Seed tank for a sowing drone: 35 kg or nominally 40 litres of grain, emptying through the bottom. 20,000 a year.

Datum: the spreader's vertical axis, x forward, heights from the ground.
- It stands on two plates, top face at height 577.5, reaching from 149 to 197 mm to each side, x ±90. Their 4.2 mm holes are at (±15, 187) and (±78, 160).
- Below them it passes between beams 148 mm to each side. A cross bar limits it to x = −156 and the front cover to x = 166. Above, folded arms pass 235 mm to each side.
- The spreader's collar, 128 mm inside, slides up over the outlet to height 383. Its two lugs, at heights 370 to 380, reach in to 60.3 mm radius and lock by a quarter turn. A 6 mm locking pin enters at height 375, on +y.
- The lid's frame sits at height 795, centred at x = −39, with an opening of 135 x 245 mm and rivets at (−112.5, ±100) and (34.5, ±100).

Fertiliser, sun, knocks.

A hollow tank with a narrow neck and no seams to trap seed is a blow moulding. HDPE shrugs off fertiliser and knocks, but plain HDPE turns brittle in the sun, so the grade is UV-stabilised. The wall is 2.4 mm.

Below the plates the tank is 303 mm long and 289 mm wide at most. At the plates it steps out to 398 mm and then widens to 434 mm. The step forms a ledge on each side, which spreads the 345 N of seed over both plates. Rivets hold it there.

The funnel's sides fall at 41 to 46° to a 127 mm neck. Its rounded corners fall at only 34°, so the last grain may hang there; that is to be tested. The ledges are flat inside and 54 mm wide, so they do not empty through the bottom: with grain that rests at 27°, about 0.3 litres stay on each. That must be brushed out through the lid whenever the seed is changed, so the tank does not fully meet the need to empty through the bottom. No cure lies within the brief: a blown wall is as flat inside as the plate under it, and a filler laid on the ledge would leave seams that trap seed. The lead engineer has to choose between the brushing and plates that slope at 41°, like the funnel's sides. Such plates would rise 42 mm across their 48 mm width, and the tank, drawn to match, would hold about 1 litre less. A groove of 59.5 mm radius takes the spreader's lugs, and two flats below it let them in before the quarter turn. One drilled hole takes the locking pin.

At the top the walls roll over in a curve 70 mm high, which stiffens them and leaves a flat for the lid's frame. A short upstand rises inside that frame and keeps water that creeps in under the frame out of the mouth. The frame's four rivets go through the tank outside the upstand, so each gets a ring of butyl sealant, laid round its hole before the frame goes on.

It holds 38 litres, 2 short of nominal. About 16 mm more wall height would make that up.

The part in CadQuery (millimetres):

```python
"""Hopper, blow-moulded in UV-stabilised HDPE."""

import math
import cadquery as cq

SIDES = (1, -1)


def box(u0, u1, v0, v1, radius=0):
    return [(u0, v0, radius), (u1, v0, radius), (u1, v1, radius), (u0, v1, radius)]


def both_sides(half):
    return half + [(c[0], -c[1], *c[2:]) for c in reversed(half)]


def paired(*spots):
    """Each spot and its mirror image across y = 0."""
    return [(x, s * y) for x, y in spots for s in SIDES]


BEAM_Z = (496, 560)
CELL_H = 14.5
BEARER_T = 3
BEARER_RIVETS = [(s * x, y) for s in SIDES for x, y in ((15, 187), (78, 160))]
HOPPER_WALL, LEDGE_Z, HOPPER_TOP = 2.4, BEAM_Z[1] + CELL_H + BEARER_T, 795
SHOULDER_H, HOPPER_FLAT = 70, both_sides([(88, 149, 62), (-131, 149, 38)])  # the walls roll over into the flat under the lid
HOPPER_ROWS = [  # height, half length, half width, corner radius
    (378, 54, 54, 52), (462, 149, 135, 55), (LEDGE_Z - 1.4, 150, 143, 55), (LEDGE_Z, 151.4, 144.4, 56.4), (LEDGE_Z, 153, 199, 60), (596, 156, 217, 82), (HOPPER_TOP - SHOULDER_H, 156, 217, 100)]
NECK_R, NECK_Z, NECK_GROOVE, GROOVE_R = 63.5, 362, (370, 380), 59.5
LID_X = -39
LID_L = 86
LID_W = 141
LID_R = 30
MOUTH_INSET = 22
RIM_RIVETS, RIVET_HOLE = paired((LID_X - LID_L + 12.5, 100), (LID_X + LID_L - 12.5, 100)), 4.2  # the rim's rivets are sealed with butyl rings, not drawn
KNOB_Z = sum(NECK_GROOVE) / 2


def outline(plan, corners):
    """A closed wire on the workplane through corners (u, v) or (u, v, radius)."""
    points = [cq.Vector(c[0], c[1]) for c in corners]
    for i, (corner, c) in enumerate(zip(points, corners)):
        radius = c[2] if len(c) > 2 else 0
        back = (points[i - 1] - corner).normalized()
        ahead = (points[(i + 1) % len(points)] - corner).normalized()
        half = back.getAngle(ahead) / 2
        start = corner + back * (radius / math.tan(half))
        plan = plan.lineTo(start.x, start.y) if i else plan.moveTo(start.x, start.y)
        if radius:
            middle = corner + (back + ahead).normalized() * (radius / math.sin(half) - radius)
            end = corner + ahead * (radius / math.tan(half))
            plan = plan.threePointArc((middle.x, middle.y), (end.x, end.y))
    return plan.close()


MOUTH_TOP, MOUTH_COVE = HOPPER_TOP + 7, 3.5


def mix(p, q, t):
    return [u + (v - u) * t for u, v in zip(p, q)]


def shoulder(wall):
    """Levels (z, outline) of the quarter ellipse from the upright walls to the top."""
    z, a, b, r = HOPPER_ROWS[-1]
    a, b, r = a - wall, b - wall, r - wall
    foot, flat = both_sides([(a, b, r), (-a, b, r)]), HOPPER_FLAT
    return [(z + (SHOULDER_H - wall) * math.sin(t), [mix(p, q, 1 - math.cos(t)) for p, q in zip(foot, flat)])
            for t in map(math.radians, range(0, 91, 10))]


def flowing(rows, reaches, *crown):
    """A loft through rows (z, half length, half width, radius) whose kinks are rounded over these reaches, and on through a crown's levels."""
    runs, last = [], rows[0]
    for before, row, after, reach in zip(rows, rows[1:], rows[2:], reaches):
        a, b = (mix(row, other, reach / math.dist(row[:3], other[:3])) for other in (before, after))
        runs.append([last, a])
        if reach:
            runs.append([a, mix(row, mix(a, b, 0.5), 0.5), b])
        last = b
    runs.append([last, rows[-1]])
    runs = [[(z, box(-a, a, -b, b, r)) for z, a, b, r in run] for run in runs]

    belts = []
    for levels in [*runs, *crown]:
        wires = [outline(cq.Workplane("XY", origin=(0, 0, z)), corners).val() for z, corners in levels]
        belts.append(sorted(cq.Solid.makeLoft(wires).Faces(), key=lambda face: face.Center().z))
    skin = [belts[0][0], *(face for belt in belts for face in belt[1:-1]), belts[-1][-1]]
    return cq.Workplane(obj=cq.Solid.makeSolid(cq.Shell.makeShell(skin)))


def hopper_body(wall, past=0):
    """The blown form, or with a wall the room inside it; mouth and neck run on by past."""
    sink = [(0, 1.7, 1.4), (0.4, 1, 1), (0.4, 1, 1), (1, 0.4, 0.4), (1, 1, 0.5), (0.1, 1, 1), (0, 1, 1)]  # how each row moves up and inward with the wall
    rows = [(z + up * wall, a - u * wall, b - v * wall, r - v * wall) for (z, a, b, r), (up, u, v) in zip(HOPPER_ROWS, sink)]
    r, groove, (g0, g1) = NECK_R - wall, GROOVE_R - wall, NECK_GROOVE

    neck = outline(cq.Workplane("XZ"), [
        (0, NECK_Z - past), (r, NECK_Z - past), (r, g0 - 1.15 * wall), (groove, g0 - 0.9 * wall, 0.7 + 1.35 * wall),
        (groove, g1 + 0.7 * wall, wall + 0.7), (r, g1 + 0.6 * wall + 2, wall), (r, 400), (0, 400),
    ]).revolve(360, (0, 0, 0), (0, 1, 0))
    flat = 70 - (groove + 0.2)
    neck = neck.cut(  # flats let the twist lock's lugs in
        cq.Workplane("XY", origin=(0, 0, NECK_Z - past))
        .pushPoints([(0, s * (70 - flat / 2)) for s in SIDES])
        .rect(80, flat)
        .extrude(g0 - NECK_Z + past)
    )

    length, width = LID_L - MOUTH_INSET - wall, LID_W - MOUTH_INSET - wall
    mouth = (
        cq.Workplane("XY", origin=(LID_X, 0, HOPPER_TOP - 3))
        .rect(2 * length, 2 * width)
        .extrude(MOUTH_TOP + past - HOPPER_TOP + 3)
        .edges("|Z")
        .fillet(LID_R - MOUTH_INSET - wall)
    )

    top = HOPPER_TOP - wall
    mouth_foot = cq.selectors.BoxSelector(
        (LID_X - length - 1, -width - 1, top - 0.1), (LID_X + length + 1, width + 1, top + 0.1))
    return (
        neck.union(flowing(rows[:4], [14, 0]))
        .union(flowing(rows[4:], [9], shoulder(wall)))
        .union(mouth)
        .edges(mouth_foot)
        .fillet(MOUTH_COVE + wall)
    )


hopper = hopper_body(0).cut(hopper_body(HOPPER_WALL, 1))

knob_hole = cq.Workplane("XZ", origin=(0, GROOVE_R + 0.5, KNOB_Z)).circle(6.5 / 2).extrude(4.5)
bearer_holes = (
    cq.Workplane("XY", origin=(0, 0, LEDGE_Z - 0.5))
    .pushPoints(paired(*BEARER_RIVETS))
    .circle(RIVET_HOLE / 2)
    .extrude(4.5)
)
rim_holes = (
    cq.Workplane("XY", origin=(0, 0, HOPPER_TOP + 0.5))
    .pushPoints(RIM_RIVETS)
    .circle(RIVET_HOLE / 2)
    .extrude(-4.5)
)

result = hopper.cut(knob_hole).cut(bearer_holes).cut(rim_holes)
```
